- Bearing on which a flat stainless lever swings by hand, at four places in a shaker: two door stays and two tray hooks.
- Each lever is 3 mm thick with an 8.2 mm hole. It must turn freely while the screw is tight.
- An M5 button-head screw, 10 mm long with a head 9.5 mm across, passes through the bush into a 5 mm thick threaded arm or a 3 mm bracket with a nut behind it.
- At the door stays a plug in the chamber wall ends 11.5 mm from the arm's face; bush and screw head (2.75 mm high) must fit between.
- Highest load: 470 N across the bush, from a stay with the door level and the tray drawn out.
- Slow part-turns at each opening, without grease; up to 65 °C, spills, detergent and 70% ethanol.
- 3,200 a year.

A lever that must swing under a tight screw needs a shoulder for the screw to clamp instead of the lever. This bush is that shoulder, turned from phosphor bronze bar, which runs dry against stainless steel without seizing and stands the cleaning.

The body is 8 mm across and 3.4 mm long. With a 3 mm lever that leaves 0.4 mm of end play, and 0.2 mm in the lever's hole. The highest load bears on 8 x 3 mm, so 470 / 24 = 20 MPa, low for bronze at such slow movement.

The flange is 13 mm across and 1.2 mm thick. It overlaps the 8.2 mm hole by 2.4 mm all round, where the 9.5 mm screw head alone would overlap by only 0.65 mm. Bush and head together stand 3.4 + 1.2 + 2.75 = 7.35 mm off the arm, well inside the 11.5 mm to the plug. The bore is 5.2 mm, close on the M5 screw, so the bush stays centred.

The part in CadQuery (millimetres):

```python
"""Pivot bush."""

import cadquery as cq

PLAY = 0.2
LINK_T = 3
BUSH_D = 8
BUSH_BORE = 5.2
BUSH_FLANGE = 1.2
BUSH_L = LINK_T + 2 * PLAY

r, bore, top = BUSH_D / 2, BUSH_BORE / 2, BUSH_L + BUSH_FLANGE

# A half section of (r, z), revolved about z.
result = (
    cq.Workplane("XZ")
    .polyline([(bore, 0), (r, 0), (r, BUSH_L), (6.5, BUSH_L), (6.5, top), (bore, top)])
    .close()
    .revolve(360, (0, 0, 0), (0, 1, 0))
)
```
